Design the lower half of a survey drone's skin. Datum: x from the centreline, y aft (nose tip at 7), z from the seam.

Half width/depth: 45/44 at y 38; 83/87 at 138; 94/105 from 330 to 800; 84/84 at 1005; 31/31 at 1215. It ends at 1203 and closes on frames and longerons.

Passing through: a 7 mm probe sleeve at the nose; an 80 mm payload mount at y 137; a 7 mm switch at (76, 150); 14 mm legs, one vertical from y 262, z -55, two at y 824 from x ±32, z -38, splayed 38°. A lid fills x ±32, y 840 to 980.

Drivers reach screws at (0, 201/223), (-27, 267/333), (32, 274/326), (±33, 665), and each leg's cross screw, 20 mm down: the nose's from +x, others from inboard. Cooling air needs 700 mm² ahead of the mount.

Light rain; 80 a year.

The frames carry the loads, so this is a cover that has to be light and smooth over 1.2 m. I form it from ASA sheet in a hollow mould, to a wall of 0.7 mm. Amidships 188 mm of sheet stretch to 340 mm of skin, so the sheet has to start at 1.3 mm or more; 0.7 mm sheet would end at 0.4 mm. At 80 a year that tool is affordable, and ASA stands sun and rain.

The sides draw in by 1° so that the 105 mm deep shell leaves the mould. The program thins the wall by a tenth at the nose tip. A hollow mould thins it most in the deep corners of the belly, which the program leaves at 0.7 mm, so the first shell has to be measured there.

Openings are routed afterwards: 80.3 mm for the mount, the lid's rectangle with 12 mm corners, and a 40 x 22 mm inlet under the nose, about 810 mm². The holes for the legs, their screws and the switch are drilled in a jig. Legs get 15 mm, a millimetre more than the tube, since their sockets locate them and the skin should not. Drivers get 8 mm holes. Five more of that size, on the centreline at y 380, 790, 998, 1100 and 1163, let water out of the belly. The belly rises towards the tail, so the last two lie just behind the tail frame and the pusher's firewall. Without them water would stand 11 mm deep in the bay between these two, y 1094 to 1154, and 6 mm deep in the tail end behind the firewall. The probe's hole is cut half in this shell, at the seam.

The part in build123d (millimetres):

```python
"""Lower shell."""

import math
from functools import cache
from build123d import *

BOND = 0.18  # bond line under a formed skin, and in a seat that stays as it is sintered
PLY, THICK_PLY, PLATE = 3, 6, 3  # plywood; aluminium and steel plate
HULL = (
    (7, 4, 4, 4, 2.0, 2.0),
    (15, 23, 20, 22, 2.0, 2.0),
    (38, 45, 39, 44, 2.1, 2.1),
    (78, 66, 56, 66, 2.2, 2.3),
    (138, 83, 72, 87, 2.3, 2.6),
    (228, 92, 83, 100, 2.4, 3.0),
    (330, 94, 88, 105, 2.5, 3.3),
    (560, 94, 90, 105, 2.6, 3.3),
    (800, 94, 89, 105, 2.6, 3.3),
    (915, 92, 85, 98, 2.6, 3.0),
    (1005, 84, 77, 84, 2.5, 2.6),
    (1110, 63, 59, 61, 2.2, 2.2),
    (1215, 31, 31, 31, 2.0, 2.0),
)
NOSE_Y, HULL_END, HULL_DRAFT = HULL[0][0], 1203, 1
SHELL, TIP_SHELL, TIP_THINS = 0.7, 0.9, 30  # the lower shell, which is drawn deeper, thins to that share at its tip, over that length
BELLY_LID_Y = (840, 980)
BELLY_LID_W = 64
BELLY_LID_R = 12
BELLY_DRAIN_Y = (380, 790, 998, 1100, 1163)  # the last three lie just behind the deck frame, the tail frame and the firewall
CHIN_Y, CHIN, ACCESS_D = 56, (40, 22), 8  # cooling air inlet; holes in the belly for the driver, which also drain it
PROBE_SLEEVE_D = 7
SWITCH_AT, SWITCH_D = (76, 150), 7  # arming switch, under the nose's left cheek and well ahead of the rotors
LEG_FRAME_Y = 250
BAY_REAR_Y = 809
CARRIER_Z = -53
FRONT_DECK_Z = -28
PILOT_DECK_Z = 34
AUTOPILOT = ((76, 46, 24), (0, 665, PILOT_DECK_Z + PLY), (66, 0))
COMPUTER = ((58, 76, 24), (-27, 300, FRONT_DECK_Z + PLY), (0, 66))
RADIO = ((38, 62, 16), (32, 300, FRONT_DECK_Z + PLY), (0, 52))
AIRSPEED = ((22, 32, 12), (0, 212, CARRIER_Z + THICK_PLY), (0, 22))
LEG_D = 14
LEG_SOCKET = (36, 18, 40)
LEG_BOSS_W = 20
NOSE_LEG_Z, MAIN_LEG_TOP, MAIN_LEG_SPLAY = -55, (32, -38), 38
LEG_PIN_Z = -20
GIMBAL_Y = 137
MOUNT_D = 80


def tan(degrees):
    return math.tan(math.radians(degrees))


def cos(degrees):
    return math.cos(math.radians(degrees))


def sin(degrees):
    return math.sin(math.radians(degrees))


def facing(origin, way, x_dir=None):
    """A place whose z points that way."""
    return Plane(origin=origin, x_dir=x_dir, z_dir=way).location


def other_side(place):
    """The same place on the right half of the aircraft."""
    p = Plane(place)
    return facing((-p.origin.X, p.origin.Y, p.origin.Z), (-p.z_dir.X, p.z_dir.Y, p.z_dir.Z), (p.x_dir.X, -p.x_dir.Y, -p.x_dir.Z))


def both(*places):
    return [p for place in places for p in (place, other_side(place))]


def boss(d, zs, at=Location(), mode=Mode.ADD):
    """Adds or cuts a round along the z of a place."""
    add(at * Solid.make_cylinder(d / 2, zs[1] - zs[0], Plane((0, 0, zs[0]))), mode=mode)


def bore(d, zs, at=Location(), lead=0):
    """Cuts a hole, with a lead-in at its first end if asked."""
    boss(d, zs, at, Mode.SUBTRACT)
    if lead:
        add(at * Solid.make_cone(d / 2 + lead, d / 2 - lead, 2 * lead, Plane((0, 0, zs[0]))), mode=Mode.SUBTRACT)


def middle(span):
    return (span[0] + span[1]) / 2


def blend(rows, at):
    """The row at a place between the given rows, on curves that never overshoot them."""
    rates = [[(v - u) / (b[0] - a[0]) for u, v in zip(a, b)] for a, b in zip(rows, rows[1:])]
    slopes = [rates[0], *([2 * p * q / (p + q) if p * q > 0 else 0 for p, q in zip(a, b)] for a, b in zip(rates, rates[1:])), rates[-1]]
    k = min(max(sum(row[0] <= at for row in rows) - 1, 0), len(rows) - 2)
    h = rows[k + 1][0] - rows[k][0]
    t = (at - rows[k][0]) / h
    return [(1 + 2 * t) * (1 - t) ** 2 * a + t * (1 - t) ** 2 * h * p + t * t * (3 - 2 * t) * b + t * t * (t - 1) * h * q
            for a, b, p, q in zip(rows[k], rows[k + 1], slopes[k], slopes[k + 1])][1:]


def arch(y, half, rise, full, base=0, draft=0):
    """Half of a full oval across the fuselage's direction, from +x over the crown to -x."""
    def point(angle):
        reach = (abs(cos(angle)) ** full + abs(sin(angle)) ** full) ** (-1 / full)
        z = rise * reach * sin(angle)
        return Vector((half - abs(z) * tan(draft)) * reach * cos(angle), y, base + z)

    step = rise * math.pi / 20
    ways = [Vector(-abs(step) * tan(draft), 0, way * step) for way in (1, -1)]
    return Edge.make_spline([point(9 * k) for k in range(21)], ways, parameters=list(range(21)), scale=False)


def closed(*edges):
    """The edges, which run head to tail, joined by lines into an outline."""
    gaps = [(a @ 1, b @ 0) for a, b in zip(edges, edges[1:] + edges[:1])]
    return Wire([e for edge, (p, q) in zip(edges, gaps) for e in ([edge, Edge.make_line(p, q)] if (p - q).length > 1e-6 else [edge])])


def hull_sizes(y, inset=0):
    """Half width, height, depth and the two fullnesses of the fuselage at a station, that far inside its skin."""
    rows = [(math.sqrt(row[0] - NOSE_Y), *row[1:]) for row in HULL]
    outer = blend(rows, math.sqrt(y - NOSE_Y))
    near = [(blend(rows, math.sqrt(max(y - NOSE_Y + inset * sin(a), 0))), inset * cos(a)) for a in range(-90, 91, 6)]
    sizes = [(min if inset > 0 else max)(row[k] - back for row, back in near) for k in range(3)]
    corner = [(outer[0] * 2 ** (-1 / full) - (outer[0] - sizes[0]) / math.sqrt(2)) / sizes[0] for full in outer[3:]]
    return sizes + [-1 / math.log2(c) for c in corner]


def hull_z(x, y, side=1, inset=0):
    """Height of the upper or lower surface of the fuselage."""
    half, top, bottom, *fulls = hull_sizes(y, inset)
    full = fulls[side < 0]
    return (top if side > 0 else -bottom) * (1 - abs(x / half) ** full) ** (1 / full)


def on_hull(x, y, side):
    """A place on the upper or lower shell, whose z points out of it."""
    def point(dx=0, dy=0):
        z = hull_z(x + dx, y + dy, side)
        return Vector((x + dx) * (1 - abs(z) * tan(HULL_DRAFT) / hull_sizes(y + dy)[0]), y + dy, z)

    across, along = point(dx=0.5) - point(dx=-0.5), point(dy=0.5) - point(dy=-0.5)
    return facing(point(), across.cross(along) * side, across)


def hull_arch(y, side, inset=0, gap=0):
    """The upper or lower half of a section, from half a gap beside the seam."""
    half, top, bottom, upper, lower = hull_sizes(y, inset)
    rise, full = (top, upper) if side > 0 else (bottom, lower)
    return arch(y, half, side * (rise - gap / 2), full, side * gap / 2, HULL_DRAFT)


def hull_stations(ys):
    """Close together at the nose, where the lines turn fast."""
    return [ys[0] + (ys[1] - ys[0]) * (1 - cos(3 * k)) / (1 - cos(150)) for k in range(51)]


def spanwise(y, z, x=0):
    """A place whose z points out along the span and whose x points aft."""
    return facing((x, y, z), (1, 0, 0), (0, 1, 0))


def aftward(y, z=0, x=0):
    """A place whose z points aft and whose y points up."""
    return facing((x, y, z), (0, 1, 0), (-1, 0, 0))


LEG_AXIS = LEG_SOCKET[1] / 2
NOSE_LEG = Pos(0, LEG_FRAME_Y + PLY + LEG_AXIS, NOSE_LEG_Z)
MAIN_LEG = Pos(MAIN_LEG_TOP[0], BAY_REAR_Y + PLY + PLATE + LEG_AXIS, MAIN_LEG_TOP[1]) * Rot(0, -MAIN_LEG_SPLAY, 0)
SWITCH = on_hull(*SWITCH_AT, -1) * Pos(0, 0, 0.05)
SWITCH_HOLE = SWITCH * Pos(0, 0, 2) * Rot(180, 0, 0)
LEG_HOLES = [leg * Pos(0, 0, -100) for leg in (NOSE_LEG, *both(MAIN_LEG))]
LEG_PINS = [NOSE_LEG * spanwise(0, LEG_PIN_Z, LEG_BOSS_W / 2), *both(MAIN_LEG * Rot(0, 0, 180) * spanwise(0, LEG_PIN_Z, LEG_BOSS_W / 2))]  # z points to the driver
LEG_ACCESS = [pin * Pos(0, 0, 95) * Rot(180, 0, 0) for pin in LEG_PINS]
PROBE_HOLE_D, MOUNT_HOLE_D, SWITCH_HOLE_D, LEG_HOLE_D = PROBE_SLEEVE_D + 0.3, MOUNT_D + 0.3, SWITCH_D + 0.1, LEG_D + 1


def opening(ys, width, radius, grow):
    with BuildSketch() as sketch, Locations((0, middle(ys))):
        RectangleRounded(width + 2 * grow, ys[1] - ys[0] + 2 * grow, radius + grow)
    return sketch.sketch


def belly_lid_outline(grow=0):
    return opening(BELLY_LID_Y, BELLY_LID_W, BELLY_LID_R, grow)


@cache
def hull_layer(side, outer, inner, ys=(NOSE_Y, HULL_END)):
    """What lies between two depths under the upper or lower surface."""
    def thinned(y):
        return inner * min(TIP_SHELL + (1 - TIP_SHELL) * (y - NOSE_Y) / TIP_THINS, 1) if side < 0 else inner

    return Solid.make_loft([closed(hull_arch(y, side, outer, BOND), hull_arch(y, side, thinned(y), BOND).reversed()) for y in hull_stations(ys)])


def box_screws(box):
    _, (x, y, z), (dx, dy) = box
    return [(x + side * dx / 2, y + side * dy / 2, z) for side in (-1, 1)]


ACCESS_AT = [p[:2] for box in (AIRSPEED, COMPUTER, RADIO, AUTOPILOT) for p in box_screws(box)] + [(0, y) for y in BELLY_DRAIN_Y]


def chin_outline():
    with BuildSketch() as sketch, Locations((0, CHIN_Y)):
        RectangleRounded(*CHIN, 9)
    return sketch.sketch


with BuildPart() as shell:
    add(hull_layer(-1, 0, SHELL))
    extrude(chin_outline(), -120, mode=Mode.SUBTRACT)
    bore(MOUNT_HOLE_D, (-120, 0), Pos(0, GIMBAL_Y))
    extrude(belly_lid_outline(), -120, mode=Mode.SUBTRACT)
    bore(SWITCH_HOLE_D, (0, 8), SWITCH_HOLE)
    for x, y in ACCESS_AT:
        bore(ACCESS_D, (-120, 0), Pos(x, y))
    for place in LEG_HOLES:
        bore(LEG_HOLE_D, (0, 70), place)
    for place in LEG_ACCESS:
        bore(ACCESS_D, (0, 50), place)
    bore(PROBE_HOLE_D, (-1, 12), aftward(NOSE_Y) * Rot(0, 0, 90))

result = shell.part
```
